Hanging from the underside of an 11 mm steel plate, this axle carries the tension roller of two lift belts in a pallet robot. Taking the plate's underside as z = 0, it must hold a 20 × 37 × 13 ball bearing by its inner ring with the bearing's middle at z = −23, inside a roller that reaches up to z = −5 with a 33 mm bore above the bearing. The belts pull sideways with up to 800 N, and a technician working only from below must be able to shift the bearing's axis by at least 6 mm and lock it there; the plate can take a thread wherever that needs one. A hatch closes the space at z = −51, and 200 are needed a year.

A slide would need guides and a second screw. An eccentric needs only one turned piece: the M6 clamping hole lies 3.5 mm off the axis, so turning the axle moves the bearing by up to 7 mm.

It is C45 bar. A 28 mm collar bears on the plate, a 24 mm shoulder sets the bearing's height, and the 20 mm seat ends in a 19 mm groove for a circlip. The last 7 mm is a hexagon of 17 across flats. The screw's head stays inside it, so a box spanner turns the axle while a key through the spanner tightens the screw.

The 800 N acts 23 mm below the plate and tips with 18 N m. An M6 at about 9 kN holds 94 N m over the collar's near edge, 10.5 mm away. The axle ends at z = −41 and the screw's head at −47, clear of the hatch.

The model, in CadQuery:

```python
"""Idler axle. An eccentric, set from below: a box spanner turns it, and a key through the spanner clamps its collar, z = 0, to the lift plate."""

import math

import cadquery as cq

CLEARANCE = 28
PLATE_T = 6
BASE_TOP = CLEARANCE + PLATE_T
SEAT_H = 45
LIFT_PLATE_Z = BASE_TOP + SEAT_H
PULLEY_Z = 37
PULLEY_L = 19
BELT_Z = PULLEY_Z + PULLEY_L
IDLER_THROW = 3.5
IDLER_BORE = 20
IDLER_BEARING_W = 13
IDLER_COLLAR, IDLER_SHOULDER, IDLER_L, IDLER_HEX, IDLER_HEX_H = 28, 24, 41, 17, 7
CLIP_GROOVE = 19
CLIP_SLOT = 1.3
IDLER_DROP = LIFT_PLATE_Z - BELT_Z - IDLER_BEARING_W / 2
CLEAR = {3: 3.4, 4: 4.5, 5: 5.5, 6: 6.6, 8: 9, 10: 11}


def section(*points):
    """Half section of a round piece about z, as (diameter, z) corners."""
    return cq.Workplane("XZ").polyline([(d / 2, z) for d, z in points]).close()


CLIP_Z = -IDLER_DROP - IDLER_BEARING_W - CLIP_SLOT
AXLE_SEAT = [(IDLER_BORE - 1, -IDLER_L), (IDLER_BORE, 0.5 - IDLER_L), (IDLER_BORE, -IDLER_DROP), (IDLER_SHOULDER, -IDLER_DROP), (IDLER_SHOULDER, -4), (IDLER_COLLAR, -4)]

clip_groove = (
    cq.Workplane("XY")
    .workplane(offset=CLIP_Z)
    .circle(IDLER_BORE)
    .circle(CLIP_GROOVE / 2)
    .extrude(CLIP_SLOT)
)
hex_flats = (
    cq.Workplane("XY")
    .workplane(offset=-IDLER_L)
    .circle(IDLER_BORE)
    .polygon(6, IDLER_HEX / math.cos(math.pi / 6))
    .extrude(IDLER_HEX_H)
)

axle = (
    section((0, -IDLER_L), *AXLE_SEAT, (IDLER_COLLAR, 0), (0, 0))
    .revolve(360, (0, 0, 0), (0, 1, 0))
    .cut(clip_groove)
    .cut(hex_flats)
    .faces(">Z")
    .workplane(origin=(0, 0, 0))
    .pushPoints([(IDLER_THROW, 0)])
    .hole(CLEAR[6])
)

result = axle
```
